The drive wheel of our indoor robot is a rim with a plastic tread moulded onto it, pushed over a reducer hub. Please design the rim.

Zero is the middle of the wheel's width on its axis. The hub is 99.96 mm in diameter and runs through the full 45 mm width. At the inner face, −22.5, the rim seats against the hub's flange, which is 8 mm thick and has eight M5 threads on a 115 mm circle. The tread is 10 mm thick and brings the wheel to 150 mm, so its seat is 130 mm. The tread must not creep sideways. Nothing may stand out beyond the outer face at +22.5.

Wheel load is up to 1,050 N and peak torque 51 N·m. We build 600 wheels a year.

Only 15 mm of radius lies between hub and tread, and the screws have to pass through it lengthwise. The rim is turned from thick-walled 6061-T6 tube, which wastes little metal, knurled on the tread's seat, then drilled, and anodised with that seat masked.

Eight M5 x 45 screws hold it. At peak torque each takes 51 / 0.0575 / 8 = 111 N. Their heads sink into counterbores 9.5 mm wide and 6.5 deep, below the outer face. The counterbores leave 2.75 mm of wall both toward the bore and toward the tread. The remaining 38.5 mm of rim gives each screw 6.5 mm of thread in the flange.

Two grooves, 5 mm wide and 2 deep at ±10 mm, lock the tread sideways. The outer one ends 3.5 mm short of the counterbores. The grooves don't stop the tread from turning on the rim, where peak torque pulls with 51 / 0.065 = 785 N. So the whole seat gets a straight knurl of 1 mm pitch, cut 0.5 mm deep, which the tread fills as it is moulded. Beside the grooves that spreads the pull over π x 130 x 35 = 14,300 mm², at 0.055 N/mm², which is little for the plastic. Under the knurl, 2.25 mm of the wall over the counterbores remains. The knurl is a note on the drawing, and the program shows the seat plain. Chamfers of 0.8 mm lead the bore onto the hub.

CAD program (FreeCAD, mm):

```python
"""Wheel rim."""

import math
import FreeCAD as App
import Part
from FreeCAD import Vector

WHEEL_D = 150
WHEEL_W = 45
TREAD_T = 10
HUB_D = 100
WHEEL_PCD = 115
WHEEL_SCREWS = 8
WHEEL_CBORE_D, WHEEL_CBORE_DEEP, RIM_CHAMFER = 9.5, 6.5, 0.8
TREAD_KEY_W, TREAD_KEY_DEEP, TREAD_KEY_Z = 5, 2, 10  # two grooves hold the tread sideways; a straight knurl over the whole seat, 1 mm pitch and 0.5 deep, takes the torque and is a note on the drawing
CLEAR = {3: 3.4, 4: 4.5, 5: 5.5, 6: 6.6, 8: 9, 10: 11}
SIDES = (1, -1)


def polar(r, degrees):
    return Vector(r * math.cos(math.radians(degrees)), r * math.sin(math.radians(degrees)), 0)


def ring(d, count, start=0):
    return [polar(d / 2, start + 360 * k / count) for k in range(count)]


def tread_keys():
    keys = []
    r = WHEEL_D / 2 - TREAD_T
    for s in SIDES:
        base = Vector(0, 0, s * TREAD_KEY_Z - TREAD_KEY_W / 2)
        outer = Part.makeCylinder(r + TREAD_KEY_DEEP, TREAD_KEY_W, base)
        inner = Part.makeCylinder(r - TREAD_KEY_DEEP, TREAD_KEY_W, base)
        keys.append(outer.cut(inner))
    return keys


rim = Part.makeCylinder(WHEEL_D / 2 - TREAD_T, WHEEL_W, Vector(0, 0, -WHEEL_W / 2))
rim = rim.cut(Part.makeCylinder(HUB_D / 2, 2 * WHEEL_W, Vector(0, 0, -WHEEL_W)))
hub_edges = [e for e in rim.Edges
             if isinstance(e.Curve, Part.Circle) and abs(e.Curve.Radius - HUB_D / 2) < 1e-6]
rim = rim.makeChamfer(RIM_CHAMFER, hub_edges)

for key in tread_keys():
    rim = rim.cut(key)

for p in ring(WHEEL_PCD, WHEEL_SCREWS):
    rim = rim.cut(Part.makeCylinder(CLEAR[5] / 2, 2 * WHEEL_W, p - Vector(0, 0, WHEEL_W)))
    rim = rim.cut(Part.makeCylinder(WHEEL_CBORE_D / 2, 2 * WHEEL_CBORE_DEEP,
                                    p + Vector(0, 0, WHEEL_W / 2 - WHEEL_CBORE_DEEP)))

result = rim
Part.show(result)
```
